- Joins a folding rotor arm to a spraying drone's body. The arm's harness, its plug (22.2 mm across its corners) and an 8 mm hose pass through. A slit nylon bush, 22.9 mm across and 6 mm long, then lines the passage's inner end, where they slide.
- Datum: centre of the side beam's end; x forward, y outward, z up.
- Beam: box, 22.2 x 34.9 mm inside, upright M5 bolts at x = -8 and -48.
- Body deck: underside at z = 19, M5 bolts at (55, -15) and (46, -34).
- Fold face: centre at (45, 25, 0); the open arm points 52.5 degrees outward from x.
- Hinge: 8 mm pin, 29 mm behind the arm's axis, its top leaning 15 degrees away from the arm. The fork is 47 mm wide inside. Swing 130 degrees, stopped at both ends.
- The arm's latch hooks a 4 mm dowel, 25 mm on the axis's other side and 6.5 mm inside the face.
- Load: 137 N of lift, 480 mm out from the face; up to 415 N on the dowel.
- Outdoors, crop chemicals.
- 3,000 a year, two per drone; the rear one is fitted upside down.

The lift puts 66 N m on the hinge, and the shape must join a beam, a deck and a slanted pin. At 3,000 a year I die-cast it in A380 and machine only the knuckle and the small holes, then powder coat it with the machined bores, the thread and the knuckle's ends masked: 0.08 mm of coat would close a 10 mm bush bore to 9.84 mm.

The knuckle is 44 mm long, which leaves 1.5 mm at each end for a bush flange and a shim. Two 10 mm bushes, 36 mm apart, carry 1.8 kN each: 23 MPa on an 8 mm pin. Between them the knuckle is cored. A slanted tail behind it stops the folded arm; an M4 set screw in the face stops the open one.

A finned plug enters the beam with 0.25 to 0.3 mm all round for epoxy, up to a shoulder. Webs 6.5 mm thick tie plug, neck and two foot bosses together. The bosses are as high as the beam, so the part bolts up either way round. The neck's passage tapers from 25 to 23 mm for draft, still lets the plug through, and has a rounded mouth where the leads bend.

The part in FreeCAD (millimetres):

```python
"""Left arm root, the way up it has in front. The origin is the centre of the fold's face; x runs out along the open arm, y toward the hinge, z up.
The body's own places (motor, beam, bolts) are given from the drone's middle, x forward, and turned into these axes by in_root."""

import math
import FreeCAD as App
import Part
from FreeCAD import Vector

CAST_DRAFT = 1.5
CLEAR = {3: 3.4, 4: 4.5, 5: 5.5, 6: 6.6}  # clearance holes
TAP_DRILL = {3: 2.5, 4: 3.3, 5: 4.2, 6: 5.0}
MOTOR_X = 475
MOTOR_Y = 515
ARM_ANGLE, ARM_L = 52.5, 480  # off the nose line; from the fold's face to the shaft
HINGE_X = MOTOR_X - ARM_L * math.cos(math.radians(ARM_ANGLE))
HINGE_Y = MOTOR_Y - ARM_L * math.sin(math.radians(ARM_ANGLE))
FOLD_LEAN, FOLD_RANGE = 15, 130  # the pins lean, so that the front arms fold under the rear ones
BEAM_W, BEAM_H, BEAM_WALL, BEAM_END, BEAM_Y = 25.4, 38.1, 1.6, 138, 109
BEAM_BOLT_X = (90, 130)
ROOT_BOLTS, ROOT_PAD = [(193, 94), (184, 75)], (174, 113)  # the pad bears under the deck's outer wall
ROOT_BOSS_D = 12.5
SLEEVE_D = 38
WAY_D = 25
MOUTH_R = 1.5
PIVOT_Y = 29
EAR_OUT = 30
FORK_Y = 19.3
KNUCKLE_R, KNUCKLE_H, KNUCKLE_CORE, KNUCKLE_FACE, STOP_L = 9.3, 22, 13.5, 20.5, 14
BUSH_D = 10
FOLD_GAP, STOP_Y, STOP_TAP = 0.8, -16.5, 7.5  # the open arm meets only a set screw, which takes up the latch's play
HEAD_L, NECK_D, NECK_L, ROOT_WEB, PLUG_WEB, ROOT_WEB_H = 13, 30, 40, 6.5, 8.8, 16.3
KNUCKLE_WEB, KNUCKLE_WEB_H, KNUCKLE_KEEL, KEEL_L = (17.5, 26, 31), 14, 28, 34  # a web from the plug, flared and deeper behind the knuckle's lugs
WEB_CORE, WEB_CORE_X = (20.5, 24, -19, 6), -19  # cored where it meets the head
PLUG_PLAY = 0.3
PLUG_GLUE = 0.25
PLUG_COAT = 0.08
PLUG_FIN = 3
PLUG_LEAD = 1.5
PIN_PRESS = 0.02
LATCH_Y = -25
PIN_X = -6.5
PIN_D = 4
LUG_H = 4.5
LUG_Y = -29.5


def both(half):
    """The whole outline, from its left half."""
    return [(x, -y, r) for x, y, r in half] + half[::-1]


def turns(corners, z=0):
    """Each corner, anticlockwise, with the directions in which the outline comes and goes."""
    if sum(a[0] * b[1] - a[1] * b[0] for a, b in zip(corners, corners[1:] + corners[:1])) < 0:
        corners = corners[::-1]
    at = [Vector(x, y, z) for x, y, _ in corners]
    return [(p, (p - at[k - 1]).normalize(), (at[(k + 1) % len(at)] - p).normalize(), corners[k][2]) for k, p in enumerate(at)]


def narrowed(corners, d):
    """The corners of the outline that lies d further in."""
    out = []
    for p, come, go, r in turns(corners):
        q = p + Vector(-come.y - go.y, come.x + go.x, 0) * (d / (1 + come.dot(go)))
        left = math.copysign(1, come.x * go.y - come.y * go.x)
        out.append((q.x, q.y, r - left * d if r else 0))
    return out


def outline(corners, z=0):
    """The wire round the corners (x, y, corner radius); a single corner is a circle."""
    if len(corners) == 1:
        x, y, r = corners[0]
        return Part.Wire([Part.makeCircle(r, Vector(x, y, z))])
    arcs = []
    for p, come, go, r in turns(corners, z):
        run = r * math.tan(come.getAngle(go) / 2)
        arcs.append((p - come * run, p + (go - come).normalize() * (math.hypot(r, run) - r), p + go * run, r))
    edges = []
    for (a, mid, b, r), following in zip(arcs, arcs[1:] + arcs[:1]):
        if r:
            edges.append(Part.Arc(a, mid, b).toShape())
        edges.append(Part.LineSegment(b, following[0]).toShape())
    return Part.Wire(edges)


def oblong(x0, x1, y0, y1, r=0):
    return [(x0, y0, r), (x1, y0, r), (x1, y1, r), (x0, y1, r)]


def discs(points, d):
    return [[(x, y, d / 2)] for x, y in points]


def strips(lines, width):
    """A strip along each line, for ribs and webs."""
    out = []
    for a, b in lines:
        a, b = Vector(a[0], a[1], 0), Vector(b[0], b[1], 0)
        n = Vector(a.y - b.y, b.x - a.x, 0).normalize() * (width / 2)
        out.append([(p.x, p.y, 0) for p in (a - n, b - n, b + n, a + n)])
    return out


def polar(r, angle):
    return Vector(r * math.cos(math.radians(angle)), r * math.sin(math.radians(angle)), 0)


def pad(outlines, z0, z1, draft=0, plane=App.Placement()):
    """Extrudes from z0, where the outlines are true to size, to z1; they narrow by the draft on the way."""
    height = abs(z1 - z0)
    narrow = height * math.tan(math.radians(draft))
    solids = []
    for corners in outlines:
        if not draft:
            solids.append(Part.Face(outline(corners, min(z0, z1))).extrude(Vector(0, 0, height)))
        elif len(corners) == 1:
            x, y, r = corners[0]
            solids.append(Part.makeCone(r, r - narrow, height, Vector(x, y, z0), Vector(0, 0, math.copysign(1, z1 - z0))))
        else:
            solids.append(Part.makeLoft([outline(corners, z0), outline(narrowed(corners, narrow), z1)], True, True))
    whole = solids[0].multiFuse(solids[1:]) if len(solids) > 1 else solids[0]
    return whole.transformed(plane.toMatrix())


def parted(outlines, below, above, draft):
    """Extrudes both ways from the parting line, with draft."""
    return pad(outlines, 0, above, draft).fuse(pad(outlines, 0, below, draft))


def spun(profile, plane):
    """Revolves a profile of (radius, height), or (radius, height, corner radius), about the plane's z."""
    face = Part.Face(outline([(*p, 0)[:3] for p in profile]))
    face.rotate(Vector(0, 0, 0), Vector(1, 0, 0), 90)
    return face.revolve(Vector(0, 0, 0), Vector(0, 0, 1), 360).transformed(plane.toMatrix())


def drilled(d, depth, plane, bore=None, deeper=2, point=140):
    """A blind hole against the plane's z: d to the depth, then the bore to a drill's point."""
    r = (bore or d) / 2
    step = [(d / 2, -depth), (r, -depth)] if bore else []
    end = -depth - deeper * bool(bore)
    return spun([(0, 0), (d / 2, 0), *step, (r, end), (0, end - r * math.tan(math.radians(90 - point / 2)))], plane)


ORIGIN = [(0, 0)]
ALONG = App.Placement(Vector(0, 0, 0), App.Rotation(Vector(1, 1, 1), 120))  # sketch (y, z), extrude along x
ACROSS = App.Placement(Vector(0, 0, 0), App.Rotation(Vector(1, 1, 1), -120))  # sketch (z, x), extrude along y
LEANING = App.Placement(Vector(0, 0, 0), App.Rotation(Vector(1, 0, 0), -FOLD_LEAN))  # the fold's own axes, in the left root
PIVOT = (0, PIVOT_Y)
STOP_FACE = LEANING * App.Placement(Vector(-FOLD_GAP, STOP_Y, 0), App.Rotation(Vector(0, 1, 0), 90))


def in_root(x, y):
    """A point of the body's plan, in the front left root."""
    p = App.Rotation(Vector(0, 0, 1), -ARM_ANGLE).multVec(Vector(x - HINGE_X, y - HINGE_Y, 0))
    return p.x, p.y


PLUG_HOLES = [in_root(x, BEAM_Y) for x in BEAM_BOLT_X]
FOOT_HOLES = [in_root(*p) for p in ROOT_BOLTS]
GATE_PAD = (FOOT_HOLES[1][0], FOOT_HOLES[1][1] - ROOT_BOSS_D / 2 - 0.8)


def stop_tail():
    """The knuckle's tail, whose slanted face the fork's floor meets when the arm is folded."""
    off, along = polar(PIVOT_Y - FORK_Y, FOLD_RANGE - 90) + Vector(0, PIVOT_Y, 0), polar(1, FOLD_RANGE)
    near, far = off + along * 3, off + along * STOP_L
    return [(-HEAD_L, 0, 0), (-FOLD_GAP - 0.2, 0, 0), (-FOLD_GAP - 0.2, PIVOT_Y, 0), (near.x, near.y, 0), (far.x, far.y, 0), (-HEAD_L, far.y + 0.5, 0)]


def root_roof(x):
    """All that lies outboard of x, with a back that has draft."""
    lean = 40 * math.tan(math.radians(CAST_DRAFT))
    return pad([[(0, x, 0), (40, x + lean, 0), (40, 40, 0), (-40, 40, 0), (-40, x + lean, 0)]], -80, 80, plane=ACROSS)


def cable_way(d, mouth, end, draft):
    """The core of a passage along x, with a rounded mouth."""
    r, way = d / 2, math.copysign(1, end - mouth)
    return spun([(0, mouth - way), (r + MOUTH_R + 0.1, mouth - way), (r + MOUTH_R + 0.1, mouth), (r, mouth, MOUTH_R), (r - abs(end - mouth) * math.tan(math.radians(draft)), end), (0, end)], ALONG)


def knuckle_web(start):
    """Its plan, from the plug to the head."""
    (x, y), (near, far, flare), back = start, KNUCKLE_WEB, -HEAD_L + 0.5
    return [(x, y - ROOT_WEB / 2, 0), (back + 2, near, 0), (back + 2, flare, 0), (back, flare, 0), (back - 4, far, 9), (x, y + ROOT_WEB / 2, 0)]


def web_core():
    return pad([oblong(*WEB_CORE, 1.6)], 5.5 - HEAD_L, WEB_CORE_X, CAST_DRAFT, ALONG)


def root_casting():
    """A head for the fold, a neck for hose and harness, a plug that goes into the beam and a foot that is bolted under the deck."""
    plug_h, neck_y, outward = BEAM_H / 2 - BEAM_WALL - PLUG_GLUE, NECK_D / 2 - 1.5, LEANING * ALONG
    beam_end, (a, b) = in_root(BEAM_END + 1, BEAM_Y), FOOT_HOLES
    nose, fin, face = BEAM_BOLT_X[0] - 8, BEAM_W / 2 - BEAM_WALL - PLUG_PLAY, BEAM_END + PLUG_COAT
    # a tapered nose, and a shoulder for the beam's end; the shoulder's inner corner has a hair of radius, which grows with the draft
    plug = both([(nose, fin - 2 * PLUG_LEAD, 1), (nose + 8, fin, 0), (face, fin, 0.005), (face, BEAM_W / 2, 0), (face + 3, BEAM_W / 2, 1)])
    stop = both([(face - plug_h * math.tan(math.radians(CAST_DRAFT)), PLUG_WEB / 2 - 0.2, 0), (face + 3, PLUG_WEB / 2 - 0.6, 1)])  # the same for the beam's top and bottom
    boss = [(ROOT_BOSS_D / 2 + 0.05, plug_h - PLUG_LEAD / 2), (ROOT_BOSS_D / 2 - PLUG_LEAD, plug_h), (0, plug_h)]  # chamfered, to enter the beam

    # the head
    head = pad(discs(ORIGIN, SLEEVE_D + 0.6), -HEAD_L, -FOLD_GAP, CAST_DRAFT, outward)
    head = head.fuse(pad([oblong(LUG_Y, -WAY_D / 2, -LUG_H, LUG_H, 1)], -HEAD_L, -FOLD_GAP - 0.2, CAST_DRAFT, outward))
    knuckle = pad([oblong(WAY_D / 2, 2 * PIVOT_Y, -KNUCKLE_H - 0.8, KNUCKLE_H + 0.8)], -HEAD_L, KNUCKLE_R + 1, CAST_DRAFT, outward)
    knuckle = knuckle.common(pad([stop_tail(), *discs([PIVOT], 2 * KNUCKLE_R)], -EAR_OUT, EAR_OUT, plane=LEANING))
    head = head.fuse(knuckle)
    core = oblong(WAY_D / 2 + 4, PIVOT_Y + STOP_L, -KNUCKLE_CORE, KNUCKLE_CORE, 3)  # its size at KNUCKLE_R; the cut starts 1 mm further out
    head = head.cut(pad([narrowed(core, -math.tan(math.radians(CAST_DRAFT)))], KNUCKLE_R + 1, 5 - HEAD_L, CAST_DRAFT, outward))
    head = head.common(root_roof(-HEAD_L + 0.01))

    # the neck
    neck = pad(discs(ORIGIN, NECK_D), -NECK_L, -HEAD_L + 2, plane=ALONG).common(root_roof(-NECK_L + 0.01))

    webs = [(PLUG_HOLES[0], beam_end), ((2 - NECK_L, -neck_y), (2 - HEAD_L, 3.5 - neck_y)),
            (beam_end, (3 - NECK_L, neck_y + 2)), ((-HEAD_L - 6, 2 - neck_y), a), (a, b), (b, (4 - NECK_L, -neck_y))]
    keel = [(-ROOT_WEB_H, -2 * NECK_L), (-ROOT_WEB_H, -KEEL_L), (-KNUCKLE_KEEL, -HEAD_L), (-KNUCKLE_KEEL, 0), (-2 * KNUCKLE_KEEL, 0), (-2 * KNUCKLE_KEEL, -2 * NECK_L)]
    web = parted([knuckle_web(beam_end)], -KNUCKLE_KEEL - 1, KNUCKLE_WEB_H, CAST_DRAFT)
    web = web.cut(pad([[(z, x, 0) for z, x in keel]], 0, 2 * PIVOT_Y, plane=ACROSS))

    parts = [
        neck,
        web,
        parted([oblong(2 - NECK_L, 2 - HEAD_L, neck_y - 2, KNUCKLE_WEB[0] + 2)], -2, 2, CAST_DRAFT),
        parted(discs([in_root(*ROOT_PAD)], 9), -BEAM_H / 2, BEAM_H / 2, CAST_DRAFT),
        parted(strips(webs, ROOT_WEB) + strips([(PLUG_HOLES[1], beam_end)], PLUG_WEB) + discs([beam_end], PLUG_WEB + 0.5), -ROOT_WEB_H, ROOT_WEB_H, CAST_DRAFT),
        parted([[(*in_root(x, BEAM_Y + y), r) for x, y, r in plug]], -PLUG_FIN / 2, PLUG_FIN / 2, 2 * CAST_DRAFT),
        parted([[(*in_root(x, BEAM_Y + y), r) for x, y, r in stop]], -BEAM_H / 2, BEAM_H / 2, CAST_DRAFT),
    ]
    for x, y in PLUG_HOLES:
        parts.append(spun([(r, -z) for r, z in boss[::-1]] + [((ROOT_BOSS_D + 1) / 2, 0)] + boss, App.Placement(Vector(x, y, 0), App.Rotation())))
    parts.append(parted(discs(FOOT_HOLES, ROOT_BOSS_D + 1), -BEAM_H / 2, BEAM_H / 2, CAST_DRAFT))
    parts.append(parted([oblong(GATE_PAD[0] - 3.5, GATE_PAD[0] + 3.5, GATE_PAD[1], GATE_PAD[1] + 3)], -2, 2, CAST_DRAFT))

    casting = head
    for part in parts:
        casting = casting.fuse(part)
    casting = casting.removeSplitter()
    for way in (1, -1):
        casting = casting.cut(pad(discs(PLUG_HOLES + FOOT_HOLES, CLEAR[5] + 1), way * BEAM_H / 2, 0, CAST_DRAFT))
    casting = casting.cut(cable_way(WAY_D, -FOLD_GAP, -NECK_L - 1, CAST_DRAFT))
    return casting.cut(web_core())


root = root_casting()
for way in (1, -1):
    root = root.cut(pad(discs([PIVOT], KNUCKLE_FACE), way * KNUCKLE_H, way * (KNUCKLE_H + 2), plane=LEANING))
root = root.cut(pad(discs([PIVOT], BUSH_D), -KNUCKLE_H, KNUCKLE_H, plane=LEANING))
root = root.cut(pad(discs([(PIN_X, LATCH_Y)], PIN_D - PIN_PRESS), -LUG_H - 1, LUG_H + 1, plane=LEANING))
root = root.cut(drilled(4, STOP_TAP, STOP_FACE, TAP_DRILL[4], 1.5, 118))

result = root.removeSplitter()
Part.show(result)
```
